Users see and touch this outer skin of a hinged, heated lid; a steel frame under it takes the latch load. Measured from the middle of the hinge axis, the frame's flat top lies 4.6 mm above it, with screw holes at x ±66, 32.5 and 118.5 mm ahead, and guide screws at x ±57 rise to 11.1 mm above. An inner lid closes it from below, with screws at x ±86, 149.5 ahead, and x ±101, 29.5 ahead, seated 4 mm below the axis. A U-shaped handle swings 50 degrees about a shaft 107.5 ahead and 6 below, its arms ending in a 13 mm radius. Its stop rod crosses the lid 129.4 ahead and 7.9 below; shaft and rod are 6 mm thick. Behind, the housing's edge stands 18.3 mm from the axis at the middle and about 14 at the sides, and must be cleared through 93 degrees of opening. The seat below lies 22 mm under the axis, between two rims beyond x ±109 that rise from its level, 146.5 ahead, to 14.1 mm under the axis at the hinge. Yearly need: 4,000, wiped with ethanol.

A curved skin that has to match the housing's lines calls for an injection moulding; PC-ABS with 2.5 mm walls keeps the moving lid light.

The tail is a barrel about the hinge axis, 17.5 mm in radius at the middle and less toward the sides, so it keeps at least 0.8 mm from the housing at every angle. Its skin ends 50 degrees above level, which leaves an opening about 8 mm wide before the housing's edge while the lid is shut. The roof just ahead of the barrel stands 18 mm above the axis at the middle, and at 93 degrees it comes within 0.3 mm of that edge, which tolerances can use up. Before the part is made, the last 20 mm of roof ahead of the axis must come down to the barrel's line, 17.5 mm above the axis at the middle and less toward the sides; that restores the 0.8 mm and leaves 2 mm of wall there. A gap of 0.8 mm also runs along the seat. In front, a tongue 195 mm wide fills the space between the handle's arms, and a notch of 13.8 mm radius lets their round ends turn. A slot on each side passes the handle's shafts.

Eight bosses hang from the roof, 6.4 mm across at their ends with cored holes for 2.9 mm thread-forming screws. Four land on the frame and four on the inner lid, so all screws go in from below and the outside stays plain and easy to wipe. Inside corners are rounded by half the wall, the bosses' roots by 0.6 mm.

The part in CadQuery (millimetres):

```python
"""Lid cover. The hinge axis runs along x at y 106.5, z 212; ahead is toward -y, and z points up."""

import math
import cadquery as cq

THIN = 2.5
GAP = 0.8
ROOT_R = 0.6
BELT = (132.5, -236, 239, 16, 1700)
BROW = (111, -227, 170, 7, 1700)
WAIST_Y, NOSE_R, TAIL_R = 30, 400, 2500
BELT_Z = 40
BELT_DRAFT = 1.5
SKY = 260
CREASE = ((-240, 67), (-205, 75), (-141, 105), (-54, 142), (36, 170), (116, 192), (175, 204))
FACE, ROOF = (-260, 47), ((-86, 225), (55, 230), (260, 223))
CROWN_R, KNEE_R, HOOD_R, FLARE_Y = 800, 75, 12, 112
PILOT = 2.4
BOSS = 6.4
SEAT_Z = 190
HINGE, HINGE_R, CHEEK_R, BARREL_R, RIM_X, RIM_Y = (106.5, 212), 17.5, 13.3, 1450, 109, -40
PIVOT, PIVOT_R = (-1, 206), 13
TONGUE = (97.4, -63, 200, 7, 1700)
LIP_Y = -123
FRAME_Z = HINGE[1] + 2.6
FRAME_T = 2
FRAME_SCREWS = [(x, y) for x in (-66, 66) for y in (-12, 74)]
INNER_SCREWS = [(-86, -43), (86, -43), (-101, 77), (101, 77)]
INNER_TOP = 208


def tan(degrees):
    return math.tan(math.radians(degrees))


def height(line, y):
    """The height of a smooth side line at y."""
    spline = cq.Edge.makeSpline([cq.Vector(*p) for p in line], parameters=[p[0] for p in line])
    return spline.positionAt(y, mode="parameter").y


def drafted(shape, inset, z0, z1, angle, true_at):
    """A barrel-shaped prism from z0 up to z1 that narrows toward z1; it has the plan's size at true_at."""
    wires = [cq.Wire.assembleEdges(plan(*shape, inset + (z - true_at) * tan(angle), z)) for z in (z0, z1)]
    return cq.Workplane(obj=cq.Solid.makeLoft(wires, True))


def peg(at, d, z0, z1, angle=0.6):
    """A boss or a core pin, d across at its free end z0, that widens toward z1."""
    length = abs(z1 - z0)
    return cq.Solid.makeCone(d / 2, d / 2 + length * tan(angle), length, cq.Vector(*at, z0), cq.Vector(0, 0, z1 - z0))


def pilot(at, mouth, end):
    """A cored hole for a thread-forming screw."""
    return peg(at, PILOT + 0.05 - 2 * abs(end - mouth) * tan(0.55), end, mouth, 0.55)


def corners(shape):
    """The sharp outside edges of a shape."""
    solids = shape.solids().vals()

    def is_sharp(edge):
        at = edge.positionAt(0.5)
        n = [face.normalAt(at) for face in edge.ancestors(shape.val(), "Face").Faces()]
        if n[0].cross(n[-1]).Length <= 0.7:
            return False
        beside = at + (n[0] - n[-1]) * 0.05  # in the material only at an inside corner
        return not any(solid.isInside(beside) for solid in solids)

    return shape.edges().filter(is_sharp)


def across(points, x0=-170, x1=170):
    """A side outline (y, z), drawn from x0 to x1."""
    return cq.Workplane("YZ", origin=(x0, 0, 0)).polyline(points).close().extrude(x1 - x0)


def meet(a, ra, b, rb):
    """The point ra from a and rb from b, to the left of the way from a to b."""
    d = math.dist(a, b)
    ux, uy = (b[0] - a[0]) / d, (b[1] - a[1]) / d
    along = (ra**2 - rb**2 + d**2) / (2 * d)
    off = math.sqrt(ra**2 - along**2)
    return a[0] + ux * along - uy * off, a[1] + uy * along + ux * off


def heading(a, b):
    return math.degrees(math.atan2(b[1] - a[1], b[0] - a[0]))


def plan(half, nose, tail, corner, side, inset=0, z=0):
    """The arcs of a barrel-shaped outline, seen from above, anticlockwise from the nose."""
    front, flank, back = (0, nose + NOSE_R), (half - side, WAIST_Y), (0, tail - TAIL_R)
    front_r, flank_r, back_r = NOSE_R - inset, side - inset, TAIL_R - inset
    r = max(corner - inset, 2)
    c1 = meet(front, front_r - r, flank, flank_r - r)
    c2 = meet(flank, flank_r - r, back, back_r - r)
    a1, a2, a3, a4 = heading(front, c1), heading(flank, c1), heading(flank, c2), heading(back, c2)
    right = [(c1, r, a1, a2), (flank, flank_r, a2, a3), (c2, r, a3, a4)]
    left = [((-x, y), radius, 180 - end, 180 - start) for (x, y), radius, start, end in reversed(right)]
    arcs = [(front, front_r, -180 - a1, a1), *right, (back, back_r, a4, 180 - a4), *left]
    return [
        cq.Edge.makeCircle(radius, cq.Vector(*centre, z), cq.Vector(0, 0, 1), start, end)
        for centre, radius, start, end in arcs
    ]


def ring(edges, lift):
    """Points along each edge of a plan, anticlockwise from the nose, each at the height that lift gives."""
    rows = [e.positions([k / n for k in range(n + 1)]) for e in edges for n in [32 if e.Length() > 280 else 6]]
    return [[cq.Vector(p.x, p.y, lift(p)) for p in row] for row in rows]


def level(rows, z):
    return [[cq.Vector(p.x, p.y, z) for p in row] for row in rows]


def between(low, high, t):
    return [[p + (q - p) * t for p, q in zip(a, b)] for a, b in zip(low, high)]


def skin(*rings):
    """A solid ruled from ring to ring."""
    wires = [
        cq.Wire.assembleEdges([cq.Edge.makeSpline(row, parameters=[float(k) for k in range(len(row))]) for row in rows])
        for rows in rings
    ]
    return cq.Solid.makeLoft(wires, True)


def top_z(x, y):
    """The height of the sloping face or the roof."""
    drop, slope = x * x / (2 * CROWN_R), (ROOF[0][1] - FACE[1]) / (ROOF[0][0] - FACE[0])
    face, roof = FACE[1] + slope * (y - FACE[0]) - drop * math.hypot(1, slope), height(ROOF, y) - drop
    return -8 * math.log(math.exp(-face / 8) + math.exp(-roof / 8))


def crown(inset):
    """The air over the sloping face and the roof."""
    # the knee: an arc tangent to the sloping line and to the roof's arc
    roof = cq.Edge.makeThreePointArc(*[cq.Vector(*p) for p in ROOF])
    centre, roof_r = roof.arcCenter(), roof.radius()
    along = (cq.Vector(*ROOF[0]) - cq.Vector(*FACE)).normalized()
    up = cq.Vector(-along.y, along.x, 0)
    start = cq.Vector(*FACE) - up * KNEE_R
    reach = start - centre
    run = math.sqrt(reach.dot(along) ** 2 - reach.dot(reach) + (roof_r - KNEE_R) ** 2) - reach.dot(along)
    knee = start + along * run
    over = (knee - centre).normalized()
    k0, k1, k2 = (knee + way * KNEE_R for way in (up, (up + over).normalized(), over))
    path = (
        cq.Workplane("YZ")
        .moveTo(*FACE)
        .lineTo(k0.x, k0.y)
        .threePointArc((k1.x, k1.y), (k2.x, k2.y))
        .threePointArc(ROOF[1], ROOF[2])
    )
    side = math.sqrt((CROWN_R - inset) ** 2 - 145**2) - CROWN_R
    square = cq.Plane(
        origin=(0, *FACE), xDir=(1, 0, 0), normal=(0, FACE[0] - ROOF[0][0], FACE[1] - ROOF[0][1])
    )
    return (
        cq.Workplane(square)
        .moveTo(-145, side)
        .threePointArc((0, -inset), (145, side))
        .lineTo(145, 200)
        .lineTo(-145, 200)
        .close()
        .sweep(path, transition="transformed")
    )


def flanks(inset):
    """The air over the bevel from the belt's crease to the top edge; the bevel flares out behind the lid."""
    crease = ring(plan(BELT[0] - 3, BELT[1] + 1, BROW[2], *BELT[3:], 1.15 * inset), lambda p: height(CREASE, p.y))
    brow = ring(plan(*BROW, 1.15 * inset), lambda p: top_z(p.x, p.y))
    low, high = [
        [
            [p + cq.Vector(math.copysign(max(p.y - FLARE_Y - inset, 0) ** 3 / 1500, p.x), 0, 0) for p in row]
            for row in between(crease, brow, t)
        ]
        for t in (-0.3, 1.3)
    ]
    return (
        cq.Workplane(origin=(-300, -266, 5))
        .box(600, 420, SKY - 10, centered=False)
        .cut(skin(level(low, 0), low, high, level(high, SKY)))
    )


def belt(inset):
    return drafted(BELT, inset, 10, 238, BELT_DRAFT, BELT_Z)


def body(inset):
    """The one form that housing and lid are cut from."""

    def is_hood(edge):
        p = edge.positionAt(0.5)
        return edge.geomType() == "BSPLINE" and abs(p.z - top_z(p.x, p.y)) < 9

    return belt(inset).cut(crown(inset)).edges().filter(is_hood).fillet(HOOD_R - inset).cut(flanks(inset))


def over_rims(inset):
    """The room over the two rims that rise toward the hinge, grown by inset."""
    z, y, cheek, lean = SEAT_Z - inset, HINGE[0], CHEEK_R + GAP + inset, (SKY - HINGE[1]) * tan(2)
    low, mid, high = (
        (y + cheek * math.cos(math.radians(a)), HINGE[1] + cheek * math.sin(math.radians(a))) for a in (-87, -44.5, -2)
    )
    return (
        cq.Workplane("YZ", origin=(-170, 0, 0))
        .moveTo(RIM_Y, z)
        .lineTo(-70, z)
        .tangentArcPoint((-150, z + 11), relative=False)
        .lineTo(-150, SKY)
        .lineTo(y + cheek + lean, SKY)
        .lineTo(*high)
        .threePointArc(mid, low)
        .close()
        .extrude(340)
    )


def lid_seat(inset, floor):
    low, high = ((z - HINGE[1]) * tan(3) + inset for z in (floor, SKY))
    barrel = cq.Solid.makeCone(
        BARREL_R + low,
        BARREL_R + high,
        SKY - floor,
        cq.Vector(0, HINGE[0] + HINGE_R + GAP - BARREL_R, floor),
        cq.Vector(0, 0, 1),
    )
    return (
        cq.Workplane("XZ", origin=(0, -55, 0))
        .polyline([(-RIM_X - low, floor), (RIM_X + low, floor), (RIM_X + high, SKY), (-RIM_X - high, SKY)])
        .close()
        .extrude(-300)
        .intersect(barrel)
    )


def over_seat(inset):
    """The room that lid and handle take, grown by inset: a flat seat between the rims."""
    return over_rims(inset).union(lid_seat(inset, SEAT_Z - inset))


def tail_form(inset):
    """All that the lid may take: it ends in a barrel about the hinge."""
    end = math.sqrt((BARREL_R - inset) ** 2 - 135**2) + HINGE_R - BARREL_R
    tail = (
        cq.Workplane(origin=(0, *HINGE))
        .moveTo(-135, 0)
        .lineTo(135, 0)
        .lineTo(135, end)
        .threePointArc((0, HINGE_R - inset), (-135, end))
        .close()
        .revolve(360, (0, 0, 0), (1, 0, 0))
        .union(across([(-90, 170), (HINGE[0], 170), (HINGE[0], 240), (-90, 240)]))
    )
    if inset:  # open between its cheeks
        tail = tail.union(across([(HINGE[0] - 3, 170), (150, 170), (140, 252), HINGE, (HINGE[0] - 3, HINGE[1])]))
    return tail


def cover_form(inset):
    y, z = PIVOT[0] + PIVOT_R + GAP + inset, PIVOT[1]
    # room for the handle's arms, with a notch that they rise into
    arms = across(
        [
            (-90, 170),
            (y - 3.2, 170),
            (y - 4, z),
            (y, z),
            (y + 0.5, z + 8 - inset / 2),
            (y + 40, z + 27 - inset / 2),
            (y + 40, SKY),
            (-90, SKY),
        ]
    ).union(cq.Workplane("YZ", origin=(-170, 0, 0)).moveTo(*PIVOT).circle(PIVOT_R + GAP + inset).extrude(340))
    tongue = drafted(TONGUE, inset, 160, SKY + 5, 1, SEAT_Z)
    return body(inset).intersect(tail_form(inset)).cut(arms.cut(tongue))


def cover_slot():
    """Passes the handle's shaft and stop rod."""
    y, z = PIVOT
    deep = z + 7 - 180
    grow = deep * tan(4)
    mouth = cq.Sketch().rect(2 * TONGUE[0] + 1 + 2 * grow, 36 + 2 * grow).vertices().fillet(0.5 + grow)
    return cq.Workplane(origin=(0, y - 12, 180)).placeSketch(mouth).extrude(deep, taper=4)


bosses = [(at, FRAME_Z + FRAME_T) for at in FRAME_SCREWS] + [(at, INNER_TOP) for at in INNER_SCREWS]


def is_inner(edge):
    p = edge.positionAt(0.5)
    return LIP_Y <= p.y <= HINGE[0] - 5 and 175 <= p.z <= SKY


hollow = corners(cover_form(THIN)).filter(is_inner).fillet(THIN / 2)
for at, z in bosses:
    hollow = hollow.cut(peg(at, BOSS, z, 235))
hollow = corners(hollow).filter(lambda e: e.IsClosed()).fillet(ROOT_R)

cover = cover_form(0).intersect(over_seat(-GAP)).cut(hollow).cut(cover_slot())
for at, z in bosses:
    cover = cover.cut(pilot(at, z, top_z(*at) - 2.4))

result = cover
```
